- A track motor is bolted to a wall by its front end only, and its body reaches 166 mm back from there. This part steadies it inside its tube.
- Datum: tube axis, x toward the motor; z from the robot's middle toward the wall, which is at z 86.
- Tube: 96 mm bore, open end at z 5.5.
- Motor: 30 mm across, axis at x 31.5, 640 g. Its 32 mm gearhead begins at z 48.
- A second motor, 30 mm across, lies on the tube's axis.
- The part goes in from the open end, after the track motor and before the second one.
- Shocks from 100 mm drops. The air inside is still, so a path for the motor's heat is welcome.
- 12 a year.

Motor and tube wall are only 1.5 mm apart at their closest, so a separate clamp has no room. I fill the crescent between them with one solid piece of 6061, which steadies the motor and also leads heat into the tube. How much it cools is to be measured, and I don't count on it.

The outside follows the tube and the bore follows the motor, each with 0.05 mm of radial room for adhesive or thermal paste. A flat at x 27 ends the piece 12 mm short of the middle motor. Because that flat lies 4.5 mm inside the track motor's axis, the bore wraps about 200° of the body and the motor cannot lift out sideways.

It is 38.1 mm long and sits between the tube's mouth and the gearhead. The section is the same all along, so it is milled from plate in one go, turned over and faced to length, and slides in from the end.

The part in CadQuery (millimetres):

```python
"""Motor saddle. Its z = 0 is the end near the tube's mouth, 7 mm from the robot's middle."""

import math
import cadquery as cq

TUBE_BORE = 96
MOTOR_D = 30
MOTOR_SADDLE = (27, 7, 38.1)
GEAR_MODULE = 1.5
PINION_TEETH = 20
RING_TEETH = 62
PINION_X = GEAR_MODULE * (RING_TEETH - PINION_TEETH) / 2


def make_motor_saddle():
    x = MOTOR_SADDLE[0]
    outer_r = TUBE_BORE / 2 - 0.05
    motor_r = MOTOR_D / 2 + 0.05
    outer_y = math.sqrt(outer_r**2 - x**2)
    motor_y = math.sqrt(motor_r**2 - (PINION_X - x) ** 2)
    return (
        cq.Workplane("XY")
        .moveTo(x, -outer_y)
        .threePointArc((outer_r, 0), (x, outer_y))
        .lineTo(x, motor_y)
        .threePointArc((PINION_X + motor_r, 0), (x, -motor_y))
        .close()
        .extrude(MOTOR_SADDLE[2])
        .edges("|Z")
        .fillet(1)
    )


result = make_motor_saddle()
```
